The mount carries one front gearmotor, and with it a wheel, on a small robot's front beam. Distances are from the robot's midline, the beam's front face and its mid-height. The beam is 10 x 10 mm, with a 3.2 mm slot along its front that takes M3 nuts. From 75 to 85 mm sits a corner block with a 6.4 mm bore in its front at 80 mm, and on it a post of the beam's section, with the same slot down its front. A 3 mm wall stands on the beam, 3.5 mm behind the face; the mount must hold it down through a 13 x 3.7 mm opening just above the beam at 62 mm.

The motor's axis is 17.5 mm ahead, at mid-height. Its gearbox, 25 mm across and 23 long, faces outward at 82 mm, with a 7 mm boss, a shaft that stands out 12 mm and two M3 holes 17 apart, one above the other; a 24.4 x 31 mm can follows. A cover closes round a 25 mm disc there and hooks 0.9 mm into the mount at 13 mm. The 60 mm mecanum wheel, at 108.5 mm, brings 42 N on bumps and 0.6 N m; its rollers stand at 45 degrees, so its drive comes with an equal side thrust. One design serves both sides; 100 a year.

The wheel hangs outside and ahead of the beam, so the mount wants to tip. A bump and peak torque together make 42 x 17.5 + 600 = 1,335 N mm. I let the foot rise into a horn 12.5 mm above mid-height that bears on the post, so the screws see 1,335 / 12.5 = 107 N. The wheel's 20 N of drive and its equal side thrust add (20 x 88.5 + 20 x 17.5) / 50 = 42 N at the outer one. Two flanged M3 screws, at 20 and 70 mm, clamp with about 400 N each.

Jaws above and below clasp the beam with 0.25 mm of play. The upper one passes through the wall's opening and holds the wall down. A 6.1 mm dowel enters the block's bore.

The gearbox is screwed to a 3 mm teardrop plate, blended into the bar with 6 mm radii. The bar is hollowed as a cradle for the can, with a channel for a cable tie.

Top and bottom are alike, so the piece turns over for the other side. It is printed in PETG, lying down, so that bar and plate are both loaded along their layers.

CAD program (OpenSCAD, mm):

```openscad
/* Front mount. The horn takes the wheel's overturning moment to the post; the dowel and the jaws key the foot to the frame, so that the screws
only hold it on. Top and bottom are alike, so that it serves on either side.
x = 0 is the robot's midline, z = 0 the beam's mid-height and y = 0 the motor's axis; y points forward, so the beam's front face is at y = -17.5. */

$fn = 96;
eps = 0.01;

BEAM = 10;
BEAM_L = 150;
GRID = (BEAM_L + BEAM) / 2;  // centre lines of beams, posts and walls
EDGE = GRID + BEAM / 2;
SLOT_W = 3.2;
M3_CLOSE = 3.2;
CSK_HEAD = 6;
CSK_BORE = 6.4;
FRONT_Y = -102.5;
FRONT_REACH = -FRONT_Y - EDGE;
MOUNT_PLATE = 3;
MOUNT_INNER_X = 10;
MOUNT_SCREW_X = [20, 70];
MOUNT_SCREW_SEAT = 2.6;
CRADLE_Y = -11.5;  // under the covers
MOUNT_CBORE_D = 7.3;
MOTOR_X = EDGE - MOUNT_PLATE;
BLEND_R = 6;
GEARBOX_PLAY = 0.1;
FOOT_X = 52;  // a front mount's foot rises to a horn that bears on the post
HORN_X = [72, GRID - SLOT_W / 2];
HORN_H = 12.5;
JAW_X = 62;
JAW = [12, 7.5, 3];
JAW_PLAY = 0.25;
DOWEL_D = CSK_BORE - 0.3;  // its dowel enters the corner cube's bore
DOWEL_L = 1.5;
LEAD_IN = 0.5;
TIE_X = 43;
TIE_W = 3.6;
TIE_T = 1;
TIE_Y = -14.8;
GEARBOX_D = 25;
GEARBOX_L = 23;
CAN_D = 24.4;
BOSS_D = 7;
MOTOR_HOLES = 17;
SHAFT_L = 12;
COVER_RIB_X = 13;
CATCH = [6.4, 4, 2.4];
CATCH_Y = -13.7;

// Stands a profile in y and z up along x, from the given x.
module along_x(x = 0) {
    translate([x, 0, 0]) rotate([90, 0, 90]) children();
}

// Lays a profile in x and z at the given y, rising towards the beam.
module along_y(y) {
    translate([0, y, 0]) rotate([90, 0, 0]) children();
}

// A circle about the motor's axis, drawn out to the beam's height at y = root.
module teardrop(root, radius) {
    hull() {
        circle(radius);
        translate([root, -BEAM / 2]) square([-root, BEAM]);
    }
}

module blend() {
    difference() {
        translate([MOTOR_X - BLEND_R, -BEAM / 2 - BLEND_R])
            square([BLEND_R + eps, BEAM + 2 * BLEND_R]);
        for (side = [-1, 1])
            translate([MOTOR_X - BLEND_R, side * (BEAM / 2 + BLEND_R)]) circle(BLEND_R);
    }
}

// A cradle bar with the plate that the gearbox is screwed to, a blend between the two, and a channel for the tie.
module motor_mount(inner_x, reach) {
    recess = [GEARBOX_L + SHAFT_L + 1.5, GEARBOX_D + 2 * GEARBOX_PLAY, GEARBOX_D];
    sink = (CSK_HEAD - M3_CLOSE) / 2;
    difference() {
        union() {
            difference() {
                intersection() {
                    union() {
                        translate([inner_x, -reach, -BEAM / 2])
                            cube([MOTOR_X - inner_x + eps, reach + CRADLE_Y, BEAM]);
                        along_y(CRADLE_Y) linear_extrude(reach + CRADLE_Y) blend();
                    }
                    along_x() linear_extrude(MOTOR_X + eps) teardrop(-reach, GEARBOX_D / 2);
                }
                translate([MOTOR_X - recess.x, -recess.y / 2, -recess.z / 2]) cube(recess);
                along_x() cylinder(d = CAN_D, h = MOTOR_X);
            }
            along_x(MOTOR_X) linear_extrude(MOUNT_PLATE) teardrop(-reach, GEARBOX_D / 2);
        }
        along_x(MOTOR_X) {
            translate([0, 0, -eps]) cylinder(r = BOSS_D / 2 + 0.15, h = MOUNT_PLATE + 2 * eps);
            for (side = [-1, 1])
                translate([0, side * MOTOR_HOLES / 2, 0]) {
                    translate([0, 0, -eps]) cylinder(d = M3_CLOSE, h = MOUNT_PLATE + 2 * eps);
                    translate([0, 0, MOUNT_PLATE - sink])
                        cylinder(d1 = M3_CLOSE, d2 = CSK_HEAD + 2 * eps, h = sink + eps);
                }
        }
        translate([TIE_X - (TIE_W + 0.6) / 2, TIE_Y - TIE_T - 0.4, -BEAM / 2 - eps])
            cube([TIE_W + 0.6, TIE_T + 0.4, BEAM + 2 * eps]);
    }
}

jaw = BEAM / 2 + JAW_PLAY + JAW[2];
half = [
    [HORN_X[1], HORN_H],
    [HORN_X[0], HORN_H],
    [JAW_X + JAW[0] / 2, jaw],
    [JAW_X - JAW[0] / 2, jaw],
    [FOOT_X, BEAM / 2]
];

module foot() {
    top = -GEARBOX_D / 2 - GEARBOX_PLAY;
    along_y(top)
        linear_extrude(FRONT_REACH + top)
            polygon(concat(half, [for (i = [len(half) - 1 : -1 : 0]) [half[i][0], -half[i][1]]]));
}

// One jaw, with a lead-in all round its end.
module jaw_block() {
    translate([0, 0, -eps]) hull() {
        linear_extrude(JAW[1] - LEAD_IN + eps) square([JAW[0], JAW[2]], center = true);
        linear_extrude(JAW[1] + eps) square([JAW[0] - 2 * LEAD_IN, JAW[2] - 2 * LEAD_IN], center = true);
    }
}

module dowel() {
    translate([0, 0, -eps]) cylinder(d = DOWEL_D, h = DOWEL_L - LEAD_IN + eps);
    translate([0, 0, DOWEL_L - LEAD_IN])
        cylinder(d1 = DOWEL_D, d2 = DOWEL_D - 2 * LEAD_IN, h = LEAD_IN);
}

difference() {
    union() {
        motor_mount(MOUNT_INNER_X, FRONT_REACH);
        foot();
        along_y(-FRONT_REACH) {
            for (side = [-1, 1])
                translate([JAW_X, side * (jaw - JAW[2] / 2), 0]) jaw_block();
            translate([GRID, 0, 0]) dowel();
        }
    }
    along_y(CRADLE_Y)
        for (x = MOUNT_SCREW_X)
            translate([x, 0, -eps]) {
                cylinder(d = M3_CLOSE, h = FRONT_REACH + eps);
                cylinder(d = MOUNT_CBORE_D, h = FRONT_REACH + CRADLE_Y - MOUNT_SCREW_SEAT + eps);
            }
    for (side = [-1, 1])
        translate([COVER_RIB_X, CATCH_Y - CATCH[1] / 2, side * BEAM / 2]) cube(CATCH, center = true);
}
```
